- The face to which users of a small robot screw their grippers; tools are changed often.
- Tool side: ISO 9409-1-31.5-4-M5, that is four M5 threads on a 31.5 circle, a 5 H7 pin hole on the same circle, a 40 h8 spigot and a 20 H7 recess. The face lies 8 mm above the drive's output face.
- Drive side: a reducer output with a 48 mm rim, standing 4 mm proud of its housing, with twelve M3 threads on a 30 circle.
- Behind it, a fixed wrist head of 78 mm ends 2 mm below the output face, with a 71 mm recess. The flange turns over it without touching.
- The joint's zero must be findable with a 3 mm pin. The head's rim has a notch for it, 3 mm wide and 2 mm deep, which holds the pin's axis 38.5 mm from the joint's. At zero, the tool's pin hole is in line with it.
- Load: 8 kg, and 30 N m peak about the axis.
- Bare hands, carton dust, no paint on the faces. 600 pieces a year.

Frequent tool changes wear threads, so I choose steel over aluminium. Stainless 303 turns freely and needs no coating on its fits. The part is turned from bar, then drilled, tapped, reamed and notched.

A 2.5 mm deep skirt fits over the output's 48 mm rim and centres the flange. The thin outer disc is 76 mm across and runs 1 mm above the head, so it covers the recess. The M5 threads pass through the full 8 mm, which is 1.6 diameters.

The two screw circles nearly coincide, at 30 and 31.5 mm. I therefore use only six of the twelve M3 threads, those between the tool's holes, without the pair beside the pin. About 2.5 mm of steel stays between a counterbore and an M5 thread. Each screw must hold 30 / (6 × 0.015) = 333 N by friction. The heads are sunk 3.5 mm, below the tool face.

A 3 mm wide notch in the rim takes the zero pin.

CAD program (CadQuery, mm):

```python
"""Tool flange."""

import math
import cadquery as cq

EDGE_BREAK = 0.3  # drawn only on the disc's lower outer edge; the counterbores' edges are broken as much in the shop
CLEARANCE = {3: 3.4, 4: 4.5, 5: 5.5, 6: 6.6, 8: 9, 12: 13.5}


def polar(r, angle):
    return r * math.cos(math.radians(angle)), r * math.sin(math.radians(angle))


def ring(pcd, count):
    return [polar(pcd / 2, (k + 0.5) * 360 / count) for k in range(count)]


OUT_PCD, OUT_COUNT, OUT_SCREW = 30, 12, 3
HEAD_R = 39
FLANGE_THICK = 8
NOTCH_R, NOTCH_WIDTH = HEAD_R - 0.5, 3  # cut into a rim from outside; a pin laid in the notches of both links sets a joint's zero
FLANGE_OUTLINE = ((0, 0), (24, 0), (24, -2), (24.5, -2.5), (27, -2.5), (27, -1), (38 - EDGE_BREAK, -1), (38, EDGE_BREAK - 1), (38, 1.5), (37.5, 2), (20, 2), (20, 7.5), (19.5, 8), (10.5, 8), (10, 7.5), (10, 2), (0, 2))
TOOL_HOLES = ring(31.5, 4)
TOOL_PIN = (0, 31.5 / 2)
FLANGE_SINKS = [polar(OUT_PCD / 2, a + s * 180 / OUT_COUNT) for a in (0, 180, 270) for s in (-1, 1)]  # between the tool's holes

blank = cq.Workplane("XZ").polyline(FLANGE_OUTLINE).close().revolve(360, (0, 0, 0), (0, 1, 0))

notch = (
    cq.Workplane("XY", origin=(0, 0, -1.5))
    .center(0, NOTCH_R + NOTCH_WIDTH / 2)
    .slot2D(2 * NOTCH_WIDTH, NOTCH_WIDTH, 90)
    .extrude(4)
)

result = (
    blank.cut(notch)
    .faces(">Z").workplane(origin=(0, 0, FLANGE_THICK))
    .pushPoints(FLANGE_SINKS)
    .cboreHole(CLEARANCE[OUT_SCREW], 6, 3.5)
    .faces(">Z").workplane(origin=(0, 0, FLANGE_THICK))
    .pushPoints([*TOOL_HOLES, TOOL_PIN])
    .hole(5)
)
```
